A bought three-jaw chuck, 250 mm in diameter, has to be mounted on the spindle of a pipe-turning headstock. The spindle's nose is 129.9 mm in diameter and 20 mm long, with six M8 threads, 17 mm deep, on a 103 mm circle. The chuck has a 206 mm recess, 5 mm deep, in its back and takes three M12 screws from its front on a 226 mm circle. Thin pipe passes through the spindle's 76.2 mm bore and must pass here too. Torque reaches 300 N m, and the chuck must run true. We need 60 a year.

Two centring diameters must run true to each other, so this is a lathe job: C45, a disc sawn from 260 mm round bar, bored and turned, then drilled in a jig.

Toward the chuck stands a register of 205.97 mm, 4 mm high, which stays clear of the floor of the 5 mm recess. Toward the spindle a 130 mm recess, 4 mm deep, fits over the nose with 0.1 mm of play; with the register's 0.03 the chuck sits at most 0.065 mm off centre. The bore is 76.2 mm like the spindle's, so pipe meets no step.

The six M8 screws go in from the chuck's side and must lie flush under it, so their holes are countersunk. At about 16 kN each and a friction of 0.15 they hold 6 x 16,000 x 0.15 x 0.0515 = 740 N m, against 300. The M12 threads run through the 25 mm flange and sit midway in angle between M8 screws. The outside matches the chuck's 250 mm, which leaves 6 mm of metal outside the M12 threads. The finished plate is oiled, not painted, to keep the seats true.

The model, in OpenSCAD:

```openscad
// Backplate.

$fn = 96;

CLEARANCE = 9;  // for an M8 screw
SINK = 2.24;  // head of an ISO 10642 screw, in thread diameters
SPINDLE_BORE = 76.2;
NOSE_D = 130;
NOSE_CIRCLE = 103;
NOSE_SCREW = 8;
CHUCK_D = 250;
CHUCK_REGISTER = 206;
CHUCK_CIRCLE = 226;
CHUCK_SCREW = 12;
BACKPLATE_T = 25;
REGISTER_H = 4;
eps = 0.01;

// Clearance hole for a countersunk screw, with its head at the bottom.
module clear_sunk(size, depth) {
    d = CLEARANCE;
    sink = SINK * size;
    translate([0, 0, -eps])
        cylinder(d = d, h = depth + 0.5 + eps);
    translate([0, 0, -eps])
        cylinder(d1 = sink + 2 * eps, d2 = d, h = (sink - d) / 2 + eps);
}

// Thread through a wall of that depth, at its major diameter.
module tapped(size, depth) {
    translate([0, 0, -eps])
        cylinder(d = size, h = depth + 2 * eps);
}

module circle_of(count, diameter, z, start = 0) {
    for (k = [0 : count - 1])
        rotate([0, 0, start + 360 * k / count])
            translate([diameter / 2, 0, z])
                children();
}

// A plain diameter with a chamfer at both ends.
function eased(d, start, end, edge = 0.5) = [
    [d - 2 * edge, start],
    [d, start + edge],
    [d, end - edge],
    [d - 2 * edge, end]
];

outside = concat(
    [
        [CHUCK_REGISTER - 1.03, -REGISTER_H],
        [CHUCK_REGISTER - 0.03, 0.5 - REGISTER_H],
        [CHUCK_REGISTER - 0.03, 0]
    ],
    eased(CHUCK_D, 0, BACKPLATE_T, 1)
);

// From the face down to the register.
inside = [
    [NOSE_D + 1, BACKPLATE_T],
    [NOSE_D, BACKPLATE_T - 0.5],
    [NOSE_D, BACKPLATE_T - REGISTER_H],
    [SPINDLE_BORE, BACKPLATE_T - REGISTER_H],
    [SPINDLE_BORE, -REGISTER_H]
];

difference() {
    rotate_extrude($fn = 360)
        polygon([for (p = concat(outside, inside)) [p[0] / 2, p[1]]]);

    circle_of(6, NOSE_CIRCLE, -REGISTER_H, 30)
        clear_sunk(NOSE_SCREW, BACKPLATE_T);

    circle_of(3, CHUCK_CIRCLE, 0, 60)
        tapped(CHUCK_SCREW, BACKPLATE_T);
}
```
